This wall closes the gear side of a machine head and carries the inverter. Datum: its lower front corner on the outer face; y runs back, z up.

It stands on a 12 mm base plate, with M6 screws coming up through that at y = 34 and 169, 6 mm inside the outer face. A front plate touches it at y = 0 and a sheet cover closes the back at y = 205. The cover's roof has its underside at z = 318, and its side hangs over the outer face with M5 screws at y = 19 and 119, z = 305.

The inverter weighs 2.9 kg and stands 162 mm out. Its M5 screws sit at y = 22 and 122, z = 12 and 244, through ears 5 mm thick. People work its switches.

Inside, gear shafts end 20 mm from the outer face. Dust and resin about; 300 wanted yearly.

I make this from 12 mm aluminium 6061 plate, laser cut, drilled, tapped and anodised. The thickness comes from the threads. The M6 foot screws enter the lower edge, and 12 mm leaves 3 mm of metal on each side of them. The M5 screws for inverter and cover get threads through the full plate, so no nuts are needed on the gear side, where nobody could hold them.

Thickness also has a ceiling. The gear shafts end 20 mm in from the outer face, so 12 mm leaves 8 mm of running clearance.

The plate is a plain rectangle, 205 x 314 mm. It fills the space between front plate and rear cover, and its top stays 4 mm under the roof. With no window or cut-out it is a full guard for the gears.

Six tapped holes through the face and two blind ones in the foot are its only features.

CAD program (CadQuery, mm):

```python
"""End plate. Its lower front corner on the outer face lies at x = -119, y = 24, z = 0; x runs back, y up and z inward."""

import cadquery as cq

PLATE = 12
FRONT_Y = -125
BASE_TOP = 2 * PLATE
FRONT_T = 6
NIP_DEEP, NIP_BACK = 127, 78  # from the gear shafts' axes to the plate's front and back edges
END_YS = (-85, 50)
COVER_TOP = 344
WALL_SCREW_Z = 329
GUARD_SCREWS = (-100, 0)
INVERTER_Y = -47
INVERTER_Z = 152
INVERTER_SCREWS = [(y, z) for y in (-50, 50) for z in (-116, 116)]
FRAME_L = NIP_DEEP + NIP_BACK
WALL_TOP = COVER_TOP - 6
TAP_DRILL = {4: 3.3, 5: 4.2, 6: 5, 8: 6.8, 10: 8.5}
TAP_DEPTH, DRILL_DEPTH = {4: 10, 5: 13, 6: 16, 8: 20}, {4: 13, 5: 16, 6: 19, 8: 24}


def end_plate_threads():
    return [(INVERTER_Y + y, INVERTER_Z + z) for y, z in INVERTER_SCREWS] + [(y, WALL_SCREW_Z) for y in GUARD_SCREWS]


plate = (
    cq.Workplane("XY")
    .moveTo(FRONT_Y + FRONT_T, BASE_TOP)
    .rect(FRAME_L, WALL_TOP - BASE_TOP, centered=False)
    .extrude(PLATE)
    .faces(">Z")
    .workplane(origin=(0, 0, 0))
    .pushPoints(end_plate_threads())
    .hole(5)
)

# blind tapped holes, up from the bottom edge
plate = (
    plate.copyWorkplane(cq.Workplane("XZ", origin=(0, BASE_TOP, PLATE / 2)))
    .pushPoints([(y, 0) for y in END_YS])
    .cboreHole(TAP_DRILL[6], 6, TAP_DEPTH[6], DRILL_DEPTH[6])
)

result = plate
```
